- A bar across the tail of an outdoor robot. It carries a radio mast and a rear camera.
- Datum: the robot's centre plane.
- Two upright brackets, 10 mm thick, centred 121 mm to each side, with 32.1 mm bores. Each has an M5 set screw from above.
- Mast foot: 32.1 mm bore, 42 mm wide, centred 168 mm to the left. Two M5 set screws from below, at 158 and 178 mm.
- Camera clamp: 32.3 mm bore, 30 mm wide, centred 50 mm to the right.
- Nothing may stand more than 220 mm from the centre plane.
- Load: the mast weighs 3.5 kg, centred 0.3 m above the bar. At 3 g that is 103 N and 31 N m, either bending the bar or twisting it.
- The mast must not turn on the bar after a knock. 50 a year.

The bores ask for a round bar of 32 mm, and drawn aluminium tube comes in that size, so the outside needs no machining. With a 3 mm wall its section modulus is 1,815 mm³, and 31 N m bends it to 17 MPa.

Twist is the harder case, since set screws on a smooth tube would slip. Each screw therefore sits in a dimple 5.2 mm across and 2 mm deep: two on top for the brackets, two below for the mast. Shared by the mast's two screws at a radius of 15 mm, 31 N m puts about 1 kN on each. A set screw's point is bevelled, so only about 1 mm of its length bears on the dimple's side at the full 5 mm width: 200 MPa, under the 240 MPa at which 6061-T6 yields. The brackets' screws may not share it: the left one is next to the mast and can take it all, about 2 kN or 400 MPa. That crushes the dimple, and the bar turns a little with the mast, which is a miss. The bar must also be bonded into the left bracket with epoxy: over 10 mm of bore, 31 N m shears the bond at 2 MPa, and epoxy on clean aluminium bears 10 MPa or more. One millimetre of wall stays under each dimple.

The tube is sawn to 362 mm. On the left it ends at 192 mm, 3 mm past the mast foot, and on the right at 170 mm. The camera clamp needs no dimple, so the camera can be aimed.

The model, in CadQuery:

```python
"""Cross tube. Z runs along it, to the left from the robot's centre plane; X is forward and -Y is up."""

import cadquery as cq

HULL_IN = 96
SIDE_T = 20
HULL_OUT = HULL_IN + SIDE_T
BRACKET_T = 10
CROSS_D = 32
CROSS_SPAN = (-170, 192)
TUBE_WALL = 3
MAST_Y = 168
MAST_SET_SCREWS, DIMPLE = (-10, 10), 2

tube = (
    cq.Workplane("XY", origin=(0, 0, CROSS_SPAN[0]))
    .circle(CROSS_D / 2)
    .circle(CROSS_D / 2 - TUBE_WALL)
    .extrude(CROSS_SPAN[1] - CROSS_SPAN[0])
)

for side, spots in ((-1, [s * (HULL_OUT + BRACKET_T / 2) for s in (-1, 1)]), (1, [MAST_Y + y for y in MAST_SET_SCREWS])):
    dimples = (
        cq.Workplane("XZ", origin=(0, side * CROSS_D / 2, 0))
        .pushPoints([(0, z) for z in spots])
        .circle(5.2 / 2)
        .extrude(side * DIMPLE)
    )
    tube = tube.cut(dimples)  # the set screws key into these

result = tube
```
